Between two planetary stages of a robot joint, this part gathers the torque of three planets and hands it to the next sun gear. Stations run forward from its rear face.

- Planet pins: three, with 6.02 mm ends, at radius 15.75 mm from 0°; a 7 mm shoulder on each meets the rear face.
- A cheek bears the pins' other ends. Its posts stand on the rear face and are held by six M2.5 screws at radius 19.5 mm, 12° either side of 60°, 180° and 300°, reaching 2.5 mm in.
- Next sun: 23 teeth of module 0.8, cut down to 19.05 mm, running within 0.05 mm of the pins' circle.
- A plate at another speed lies at 2.9 mm; a fixed 53 mm bore surrounds it.
- Peak torque 28.7 N m, both ways.
- 1,500 a year.

Only 2.9 mm of length is free, so this is a flat disc, 45 mm across and 2.6 mm thick, with 0.3 mm of running room. At that thickness the threads and spline call for steel. 42CrMo4 takes both without hardening.

The spline's load is 28,700 / 9.0 = 3,190 N. Spread over 23 teeth, 0.94 mm high and 2.6 mm long, that is 57 MPa.

The disc is laser-cut from 3 mm plate, and both faces are ground. The laser is not exact enough for the pins. Their holes and the pilot for the spline's broach are therefore reamed in one set-up on the mill, with the pin holes held to a 0.02 mm position. This keeps the sun true to the planets.

The pins are pressed in, and a 6.4 mm countersink leads each one. The M2.5 threads run right through and give the screws 2.5 mm of hold.

CAD program (CadQuery, mm):

```python
"""First carrier."""

import math
import cadquery as cq

PRESSURE_ANGLE = 20
RING_ADDENDUM = 0.8
M1 = 0.5
SUN1_Z = 24
PLANET1_Z = 39
PLANETS1 = 3
M2 = 0.8
SUN2_Z = 23
ORBIT1 = M1 * (SUN1_Z + PLANET1_Z) / 2
PIN1_D = 6
CHEEK_SCREW_R = 19.5
CHEEK_SCREW_SPREAD = 12
CARRIER1_T = 2.6
CARRIER1_D = 45
PIN1_SINK_D = 6.4
SPLINE2_D = 19


def polar(r, angle):
    return r * math.cos(math.radians(angle)), r * math.sin(math.radians(angle))


def spaced(count, start=0):
    return [start + 360 * k / count for k in range(count)]


def flanks(module, teeth, shift, thinning, low, high, low_fillet=0, high_fillet=0):
    """Both involute flanks of every tooth between two radii, as points in order round the wheel; the first tooth points along x."""
    alpha, pitch_r = math.radians(PRESSURE_ANGLE), module * teeth / 2
    base_r = pitch_r * math.cos(alpha)
    at_base = (module * (math.pi / 2 + 2 * shift * math.tan(alpha)) - thinning) / (2 * pitch_r) + math.tan(alpha) - alpha

    def blend(rise, radius):
        rise = min(max(rise, 0), radius)
        return radius - math.sqrt(rise * (2 * radius - rise))

    def half_angle(r):
        roll = math.acos(min(base_r / r, 1))
        return math.degrees(at_base - math.tan(roll) + roll + (blend(r - low, low_fillet) - blend(high - r, high_fillet)) / r)

    shares = (0, 0.03, 0.09, 0.18, 0.3, 0.45, 0.6, 0.8, 1) if low_fillet or high_fillet else (0, 0.2, 0.4, 0.6, 0.8, 1)
    radii = sorted(high - (high - low) * share if high_fillet else low + (high - low) * share for share in shares)
    return [[polar(r, middle + side * half_angle(r)) for r in radii[::-side]] for middle in spaced(teeth) for side in (-1, 1)]


def carrier_spline_flanks():
    return flanks(M2, SUN2_Z, 0, 0, M2 * (SUN2_Z / 2 - RING_ADDENDUM), SPLINE2_D / 2)


def toothed(flank_points):
    sketch = cq.Workplane("XY").moveTo(*flank_points[0][0])
    for a, b in zip(flank_points, flank_points[1:] + flank_points[:1]):
        sketch = sketch.spline(a[1:], includeCurrent=True).lineTo(*b[0])
    return sketch.close()


CHEEK_SCREW_XY = [polar(CHEEK_SCREW_R, angle + side * CHEEK_SCREW_SPREAD) for angle in spaced(PLANETS1, 180 / PLANETS1) for side in (-1, 1)]

underside = cq.Workplane(cq.Plane(origin=(0, 0, 0), xDir=(1, 0, 0), normal=(0, 0, -1)))

carrier = (
    cq.Workplane("XY")
    .circle(CARRIER1_D / 2)
    .pushPoints(CHEEK_SCREW_XY)
    .circle(2.5 / 2)  # M2.5
    .extrude(CARRIER1_T)
    .copyWorkplane(underside)
    .polarArray(ORBIT1, 0, 360, PLANETS1)
    .cskHole(PIN1_D, PIN1_SINK_D, 90)
    .cut(toothed(carrier_spline_flanks()).extrude(CARRIER1_T))
)

result = carrier
```
